This wall closes the rear of a robot's hull and carries its sockets.

- Datum: middle of the lower edge of its outer face; y across, z up, hull toward -x.
- It is welded to the end of a folded tub, 382 mm wide and 279 high outside, with 4 mm outer corner radii. The tub's top rims reach in to y ±165.
- Lid: the gasket lies at z 279 and needs a seat here too. M5 rivet nuts (7 mm holes) at x -8, y ±98.
- End bar, about 0.75 kg, shaken at 3 g (22 N): four M5 clinch nuts (6.4 mm holes) at y ±55 and ±165, z 258.
- Charging socket: 20 mm body at y 132, z 109, on four M3 studs 23 mm apart in a square.
- Payload socket: M16 neck at y 60, z 177.
- Aerial: 6.35 mm thread at y -18, z 177.
- Rain and splashes outside. 200 a year.

The wall has to seal the tub's end and complete the gasket's seat, so it is a flat plate with one rim bent in at the top. Laser cutting puts every socket hole in place in the same step. It is 2 mm S235, which welds to the tub, and is powder coated with it.

The plate is 382 x 279 mm with 4 mm corners, so its edge follows the tub's bends. The rim is 26 mm deep and 329 mm wide. That leaves 0.5 mm to each of the tub's rims, a gap that the weld closes. A 2 mm relief at each end of the bend keeps the sheet from tearing, and the same weld fills it. The rivet nuts' holes end only 0.5 mm from the bend, which would pull them oval if they were laser cut to size. So they are laser cut as 3 mm pilots, which end 2.5 mm from the bend, and drilled to 7 mm after bending. The model shows them finished.

The sockets get 0.4 mm over their bodies: 20.4 and 16.4 mm. The aerial's hole is 6.6 mm. The charging socket's holes are 3 mm, for flush clinch studs, so no screw heads show outside. The end bar's 22 N is little for four M5 nuts in 2 mm sheet.

CAD program (CadQuery, mm):

```python
"""Rear wall."""

import cadquery as cq

SHEET, SHEET_R = 2, 2
HULL_L, HULL_W = 534, 382
HULL_BOTTOM, HULL_TOP = 85, 364
HULL_H = HULL_TOP - HULL_BOTTOM
RIM = 26  # flange under the lid
RELIEF = 2
SOCKET_Y, SOCKET_Z, SOCKET_D, SOCKET_SCREWS = 132, 194, 20, 23
AERIAL_Z = 262
AERIAL_L = 36
AERIAL_Y = -AERIAL_L / 2
PORT_Y, PORT_Z, PORT_THREAD = 60, 262, 16  # the user's port in the rear wall; a straight plug of 20 passes under the end bar
CLEAR = {3: 3.4, 4: 4.5, 5: 5.5, 6: 6.6, 8: 9}  # clearance holes
CLINCH = {4: (5.4, 7.9, 2), 5: (6.4, 8.7, 2), 6: (8.7, 11, 4)}  # shank, body, height
RIVET_HOLE = 7
LID_SCREWS = [(x, s * 178) for x in (-215, 0, 215) for s in (-1, 1)] + [(s * 259, y) for s in (-1, 1) for y in (-98, 98)]
STRIP_PITCH = 110
END_STRIP_Y = 110  # middle of each pair of the end bar's nuts
STRIP_SCREW_Z = 343

END_RIVETS = [(x - HULL_L / 2, y, HULL_H) for x, y in LID_SCREWS if x > HULL_L / 2 - RIM]


def end_wall():
    """Origin: the middle of the lower edge of the outer face; the rim points to -x. The seam's weld fills the rim's two reliefs."""
    rim_w, drop = HULL_W - 2 * RIM - 1, SHEET + SHEET_R + RELIEF
    bend = SHEET + SHEET_R
    sheet = (
        cq.Workplane("YZ")
        .center(0, HULL_H / 2)
        .rect(HULL_W, HULL_H)
        .extrude(-SHEET)
        .edges("|X")
        .fillet(bend)
    )
    notch = cq.Workplane("YZ").center(0, HULL_H).rect(rim_w + 2 * RELIEF, 2 * drop).extrude(-SHEET)
    nuts = (
        cq.Workplane("YZ")
        .pushPoints([
            (s * END_STRIP_Y + i * STRIP_PITCH / 2, STRIP_SCREW_Z - HULL_BOTTOM)
            for s in (-1, 1)
            for i in (-1, 1)
        ])
        .circle(CLINCH[5][0] / 2)
        .extrude(-SHEET)
    )
    # SMA bulkhead socket
    aerial = cq.Workplane("YZ").center(AERIAL_Y, AERIAL_Z - HULL_BOTTOM).circle(CLEAR[6] / 2).extrude(-SHEET)
    rim = (
        cq.Workplane("XZ")
        .moveTo(0, HULL_H - drop)
        .lineTo(0, HULL_H - bend)
        .tangentArcPoint((-bend, HULL_H), relative=False)
        .lineTo(-RIM, HULL_H)
        .lineTo(-RIM, HULL_H - SHEET)
        .lineTo(-bend, HULL_H - SHEET)
        .tangentArcPoint((-SHEET, HULL_H - bend), relative=False)
        .lineTo(-SHEET, HULL_H - drop)
        .close()
        .extrude(rim_w / 2, both=True)
    )
    # laser cut as 3 mm pilots, drilled to size after bending
    rivets = cq.Workplane("XY").pushPoints(END_RIVETS).circle(RIVET_HOLE / 2).extrude(-SHEET)
    return sheet.cut(notch).cut(nuts).cut(aerial).union(rim).cut(rivets)


socket = cq.Workplane("YZ").center(SOCKET_Y, SOCKET_Z - HULL_BOTTOM).circle(SOCKET_D / 2 + 0.2).extrude(-SHEET)
# flush clinch studs M3
studs = (
    cq.Workplane("YZ")
    .center(SOCKET_Y, SOCKET_Z - HULL_BOTTOM)
    .rarray(SOCKET_SCREWS, SOCKET_SCREWS, 2, 2)
    .circle(3 / 2)
    .extrude(-SHEET)
)
# M12 panel socket with an M16 x 1.5 neck
port = cq.Workplane("YZ").center(PORT_Y, PORT_Z - HULL_BOTTOM).circle(PORT_THREAD / 2 + 0.2).extrude(-SHEET)

result = end_wall().cut(socket).cut(studs).cut(port)
```
